- Blows CO2 into an incubator chamber and draws chamber air along with it, so that the gas mixes without a fan in the chamber.
- Datum: the outer face of the chamber's back wall, which is 1 mm thick and has a 10.2 mm hole.
- A silicone ring, 10 × 14 mm and 0.8 mm thick when tightened, seals on that face. An M10×1 nut, 5 mm high, tightens from inside the chamber.
- A 6 mm feed pipe arrives from behind and ends 2.8 mm behind the datum.
- The jet is a tube of 2.5 mm outside and 1 mm bore. It starts where the feed pipe ends and reaches 23.2 mm into the chamber side.
- Gas at 2 bar, 2.5 bar at most.
- 37 °C and 90 % humidity or more, 70 % ethanol, and 180 °C dry heat.
- Yearly need: 1,500.

This is a small jet pump with a bulkhead fitting round it. Except for two side holes, its working faces share one axis, so it is turned from stainless 304 bar, drilled from both ends and cross-drilled. Both pipes are welded in, and the piece is then passivated.

A 2.5 mm bore holds the jet tube over 11.5 mm and keeps it central in the 4 mm mixing bore. Two 3 mm side holes let chamber air in, 4 mm behind the jet's tip. Together they open 2 × 7.1 = 14 mm², against 0.785 × (4² − 2.5²) = 7.7 mm² round the tube, so the holes don't throttle the air.

Past the tip the bore runs on for 16 mm, four diameters, in which gas and air mix.

A 16 mm collar presses the sealing ring on the wall's outside. The M10×1 thread starts after a relief of 8.4 mm diameter, so the nut can run right down to the wall.

The model, in CadQuery:

```python
"""Nozzle. z runs into the chamber from the collar's sealing face, which lies RING_T behind the datum, the wall's outer face."""

import cadquery as cq

NOZZLE_L = 40
NOZZLE_THREAD = 10
NOZZLE_BORE = 4
THROAT_Z = 10
INTAKE_Z = 20
INTAKE_D = 3
JET_D = 2.5
FEED_D = 6
RING_T = 0.8
RELIEF_END = RING_T + 1.6


def turned(*steps):
    """A round piece along z from its outline [(diameter, z), ...]."""
    return (
        cq.Workplane("XZ")
        .polyline([(d / 2, z) for d, z in steps])
        .close()
        .revolve(360, (0, 0), (0, 1))
    )


nozzle = turned(
    (FEED_D + 0.1, -6), (15, -6), (16, -5.5), (16, 0), (NOZZLE_THREAD, 0), (NOZZLE_THREAD, RING_T), (NOZZLE_THREAD - 1.6, RING_T),
    (NOZZLE_THREAD - 1.6, RELIEF_END), (NOZZLE_THREAD, RELIEF_END), (NOZZLE_THREAD, 8), (8, 9), (8, NOZZLE_L - 0.5), (7, NOZZLE_L),
    (NOZZLE_BORE, NOZZLE_L), (NOZZLE_BORE, THROAT_Z), (JET_D, THROAT_Z - 0.45), (JET_D, -2), (FEED_D + 0.1, -2),
)
intake = cq.Workplane("YZ", origin=(0, 0, INTAKE_Z)).circle(INTAKE_D / 2).extrude(8, both=True)

result = nozzle.cut(intake)
```
